This is the middle housing of a servo motor. It holds the stator and joins two end castings. Datum: front face and axis; x and y across.
- Length between castings: 100 mm.
- Stator stack: 112 mm across, 60 mm long, starting 10 mm behind the front face. A nose of 1.5 mm radius on its rim, at 165°, clocks it.
- Each casting has a spigot of 116.95 mm, 8 mm long, with an O-ring 118 mm across when free.
- Each casting is held by M6 screws at (-36, 58) and its three quarter turns, and by a 4 mm dowel at (-27, 59).
- Four M8 mounting bolts at 45° on a 145 mm circle need a key path along the outside, for 13 mm heads.
- Room: 145 mm square.
- Torque reaction 21 N m. In service the body reaches 110 °C and the stack 120 °C; the stack must stay tight.
- 6,000 a year.

The key paths and flats run the full length, so the section suits an extrusion, sawn and then bored. 6063 extrudes well and conducts the stator's heat.

The frame is 130 mm across flats. Its corners are cut back to a 62 mm radius, 4 mm inside the bolt heads.

The stator's seat is bored to 111.8 mm. Of that 0.2 mm interference, 112 x (23.4 x 90 - 12 x 100) x 10⁻⁶ = 0.1 mm is lost hot and half stays. Cold, even if the aluminium took all the strain, its mean stress would be 69,000 x 0.2 / 112 = 123 MPa. The hollow is extruded at 108 mm, which leaves a shoulder to stop the stack. An extruded groove, 3.3 mm wide, takes the nose.

The rear register is 117 mm. The front one is bored to 116.9 mm, because the stack shrunk in beside it should open it; a trial fit must confirm this. Both mouths flare to 118.6 mm, wider than the free O-ring.

The model, in CadQuery:

```python
"""Body. z = 0 is its front face, and z runs to the rear; BODY_Z and STACK_Z count from the motor's mounting face, 16 mm further forward."""

from math import hypot, radians, tan
import cadquery as cq

FRAME = 130
HALF = FRAME / 2
FLAT_LONG, FLAT_SHORT = 42, 38  # a flat reaches further on the side of its body screw
FLAT_MID = (FLAT_SHORT - FLAT_LONG) / 2
CHANNEL_R, CHANNEL_FILLET, EDGE_R = 62, 3, 2.5
BODY_SCREW = (-36, 58)
DOWEL_AT = (-27, 59)
DOWEL_D = 4
DOWEL_DRILL = 8
PITCH = {3: 0.5, 4: 0.7, 5: 0.8, 6: 1, 10: 1.5}
LEAD_AT = 180  # degrees round the axis, at the middle of a stator slot; the stator's nose is half a slot pitch before it
SPIGOT_BORE = 117
SPIGOT_L = 8
MOUTH, MOUTH_L = 0.8, 1.5  # the body's lead-in is wider than the free O-ring
FLANGE_T = 16
BODY_L = 100
BODY_Z = FLANGE_T
BODY_VOID_D, BODY_THREAD, BODY_DRILL = 108, 16, 19.5
BODY_RELIEF_W, BODY_RELIEF_DEPTH = 2, 0.5
REGISTER_L, SEAT_BEYOND, KEY_GROOVE_W = SPIGOT_L + 0.5, 4, 3.3
FRONT_REGISTER_UNDER = 0.1  # bored this much small: the stack, shrunk in beside it, opens it to a transition fit on the flange's spigot
SLOTS, SHEET, SHEETS = 12, 0.5, 120
STACK, STACK_Z = SHEET * SHEETS, 26
STATOR_D = 112
STATOR_SHRINK = 0.2  # half of it is left with the body at 110 C and the stack at 120 C
FIRST_TOOTH = LEAD_AT - 180 / SLOTS


def quarters(x, y):
    return [(x, y), (-y, x), (-x, -y), (y, -x)]


def slope(length, draft):
    return length * tan(radians(draft))


def turned(points):
    """The round solid with the (r, z) outline."""
    return cq.Workplane("XZ").polyline(points).close().revolve(360, (0, 0, 0), (0, 1, 0))


def bores(places, z, way, d, depth, thread=None):
    """Drilled holes from z, upward (way 1) or downward (-1), with a 140 degree point. thread: its length."""
    core = (d - PITCH[d] if thread else d) / 2
    outline = [(0, 0), (d / 2, 0)]
    outline += [(d / 2, thread), (core, thread)] if thread else []
    outline += [(core, depth), (0, depth + slope(core, 20))]
    hole = turned([(r, z + way * h) for r, h in outline]).val()
    return cq.Workplane("XY").pushPoints(places).eachpoint(lambda loc: hole.moved(loc))


def frame():
    """The outer profile, with its four flats and the channels between them."""
    profile = cq.Workplane("XY").circle(CHANNEL_R).extrude(BODY_L)
    flat = (
        cq.Workplane("XY")
        .center(FLAT_MID, HALF / 2)
        .rect(FLAT_LONG + FLAT_SHORT, HALF)
        .extrude(BODY_L)
    )
    for angle in (0, 90, 180, 270):
        profile = profile.union(flat.rotate((0, 0, 0), (0, 0, 1), angle))
    profile = (
        profile.edges("|Z")
        .filter(lambda e: hypot(e.Center().x, e.Center().y) < HALF)
        .fillet(CHANNEL_FILLET)
    )
    return (
        profile.edges("|Z")
        .filter(lambda e: hypot(e.Center().x, e.Center().y) > HALF)
        .fillet(EDGE_R)
    )


def body_bore_outlines():
    """The front register, and the rear one with the stator's seat."""
    r, seat, shoulder = SPIGOT_BORE / 2, (STATOR_D - STATOR_SHRINK) / 2, STACK_Z - BODY_Z
    end, front_r = shoulder + STACK + SEAT_BEYOND, (SPIGOT_BORE - FRONT_REGISTER_UNDER) / 2
    front = [(r + MOUTH, 0), (front_r, MOUTH_L), (front_r, REGISTER_L), (BODY_VOID_D / 2, REGISTER_L)]
    rear = [(r + MOUTH, BODY_L), (r, BODY_L - MOUTH_L), (r, end + 3), (seat, end), (seat, shoulder), (BODY_VOID_D / 2, shoulder)]
    return front, rear


def body_void():
    """The profile's hollow as extruded, with the groove for the stator's nose."""
    groove = (
        cq.Workplane("XY")
        .transformed(rotate=(0, 0, FIRST_TOOTH))
        .center(STATOR_D / 2 - 5, 0)
        .slot2D(10 + KEY_GROOVE_W, KEY_GROOVE_W)
        .extrude(BODY_L)
    )
    return cq.Workplane("XY").circle(BODY_VOID_D / 2).extrude(BODY_L).union(groove)


front, rear = body_bore_outlines()
relief = (
    cq.Workplane("XY", origin=(0, 0, STACK_Z - BODY_Z))
    .circle(STATOR_D / 2 + BODY_RELIEF_DEPTH)
    .extrude(BODY_RELIEF_W)
)
body = (
    frame()
    .cut(body_void())
    .cut(turned([(0, 0), *front, *rear[::-1], (0, BODY_L)]))
    .cut(relief)
)
for z, way in ((0, 1), (BODY_L, -1)):
    body = body.cut(bores(quarters(*BODY_SCREW), z, way, 6, BODY_DRILL, BODY_THREAD))
    body = body.cut(bores([DOWEL_AT], z, way, DOWEL_D, DOWEL_DRILL))

result = body
```
